Turning a small lever on the front of a stamp must shift a feeler behind it sideways, to five positions 1.54 mm apart, and this slide passes the motion on. From the lever's axis at the flap's front face (x right, y back, z up, in mm), the lever's 2.8 mm pin moves on a radius of 8.3 below the axis, from x −3.7 to 2.5, and reaches y 3.1; the flap has a T-shaped groove from x −11.0 to 7.5, 8.6 high round z −8.5, from y 0.8 to 2.0, with a 5.8 high mouth to the front. The feeler's fork, with a 1.1 gap and prongs 3.2 high, lies 15.1 to the left of the pin and swings, its front end moving between y 3.2, z −2.1 and y 5.8, z −6.0; forces are those of a fingertip, and 20,000 are made a year.

Flat in the groove and edge-on in the fork, the slide is an L of 1 mm strip. A progressive die pierces it and bends up the leg while the C45 is soft; then it is hardened to 45 HRC, since pin and fork both rub on it, and nickel plated.

The body is 8.4 mm high, with 0.2 mm of play in the groove. The pin's arc rises and falls by 0.9 mm, so its hole is an upright slot, 2.9 mm wide with 1.2 mm of run. Only the sideways motion passes on.

The leg has a 1.5 mm inside bend. It reaches back to y 6.8 and up to z −2.8, so it stays 0.8 mm or more inside the fork at both ends of the swing. It runs down to z −20.5. The free end has 1.5 mm corners, and at the leftmost setting it still reaches the groove's end.

CAD program (OpenSCAD, mm):

```openscad
/*
Selector slide, at the second setting from the left. The lever's axis meets the flap's front face at x 0, y -6.5, z -10.
*/

$fn = 96;

UNITS_X = -11.4;
PLAY = 0.02;
CHEEK_X = 19.7;
DISC_T = 0.7;
SPACER_T = 0.8;
FLAP_LOW = -31.8;
FLAP_FACE = -6.5;
SLIDE_Z = -18.5;
SLIDE_H = 8.4;
SLIDE_T = 1;
SLIDE_END = 9.6;
SLIDE_CORNER = 1.5;
SLIDE_BEND = 1.5;
LIP = 0.8;
SLOT_PLAY = 0.2;
LEVER_Z = -10;
LEVER_AT = 15;
PIN_R = 8.3;
LEVER_PIN_D = 2.8;
SLIDE_Y = FLAP_FACE + LIP + (SLIDE_T + SLOT_PLAY) / 2;
TRACK = DISC_T + SPACER_T + 2 * PLAY;
TRACKS = [for (k = [0:4]) UNITS_X + DISC_T / 2 - (k + 1) * TRACK];
eps = 0.01;

// Side view of the slide's leg, from the end of its bend.
function leg_outline() =
    let (
        start = SLIDE_Y + SLIDE_T / 2 + SLIDE_BEND + 0.3,
        top = SLIDE_Z + SLIDE_H / 2,
        low = SLIDE_Z - SLIDE_H / 2
    )
    [
        [start, top],
        [start + 1, top + 1.5, 0.5],
        [0.3, top + 1.5, 0.5],
        [-0.6, -30.5, 0.8],
        [start, -30.5, 0.5],
        [start, low]
    ];

SLIDE_SLOT = [-PIN_R * sin(LEVER_AT), LEVER_Z - PIN_R + 0.45, 1.2, LEVER_PIN_D + 0.1];  // x, z, run, width

x_out = TRACKS[3] - SLIDE_T / 2;
x_in = TRACKS[3] + SLIDE_T / 2;
y_out = SLIDE_Y - SLIDE_T / 2;
y_in = SLIDE_Y + SLIDE_T / 2;

function xy(p) = [p[0], p[1]];
function unit(v) = v / norm(v);

// Arc of radius r in the corner b, on the way from a to c.
function corner_arc(a, b, c, r) =
    let (
        d = unit(b - a),
        e = unit(c - b),
        turn = atan2(cross(d, e), d * e),
        side = sign(turn),
        centre = b - d * r * tan(abs(turn) / 2) + side * r * [-d[1], d[0]],
        from = atan2(d[1], d[0]) - 90 * side,
        steps = ceil($fn * abs(turn) / 360)
    )
    [for (i = [0:steps]) centre + r * [cos(from + turn * i / steps), sin(from + turn * i / steps)]];

// Polygon whose corners may carry a radius as their third value.
module rounded_polygon(corners) {
    n = len(corners);
    polygon([
        for (i = [0:n - 1])
            let (b = corners[i])
            each len(b) > 2
                ? corner_arc(xy(corners[(i + n - 1) % n]), xy(b), xy(corners[(i + 1) % n]), b[2])
                : [b]
    ]);
}

// the bent strip
module strip() {
    translate([0, 0, FLAP_LOW])
        linear_extrude(-FLAP_LOW)
            rounded_polygon([
                [SLIDE_END, y_out],
                [x_out, y_out, SLIDE_BEND + SLIDE_T],
                [x_out, 12],
                [x_in, 12],
                [x_in, y_in, SLIDE_BEND],
                [SLIDE_END, y_in]
            ]);
}

// its side view
module side() {
    corners = [
        [FLAP_FACE, SLIDE_Z + SLIDE_H / 2],
        each leg_outline(),
        [FLAP_FACE, SLIDE_Z - SLIDE_H / 2]
    ];
    rotate([90, 0, 90])
        linear_extrude(2 * CHEEK_X, center = true)
            rounded_polygon(corners);
}

// the slot for the lever's pin
module slot() {
    x = SLIDE_SLOT[0];
    z = SLIDE_SLOT[1];
    run = SLIDE_SLOT[2];
    width = SLIDE_SLOT[3];
    rotate([90, 0, 0])
        linear_extrude(-FLAP_FACE)
            hull()
                for (dz = [-run / 2, run / 2])
                    translate([x, z + dz])
                        circle(d = width);
}

// what the rounding takes off the strip's free end
module end_corners() {
    rotate([90, 0, 0])
        linear_extrude(-FLAP_FACE)
            for (m = [0, 1])
                translate([SLIDE_END - SLIDE_CORNER, SLIDE_Z])
                    mirror([0, m])
                        translate([0, SLIDE_H / 2 - SLIDE_CORNER])
                            difference() {
                                square(SLIDE_CORNER + eps);
                                circle(SLIDE_CORNER);
                            }
}

difference() {
    intersection() {
        strip();
        side();
    }
    end_corners();
    slot();
}
```
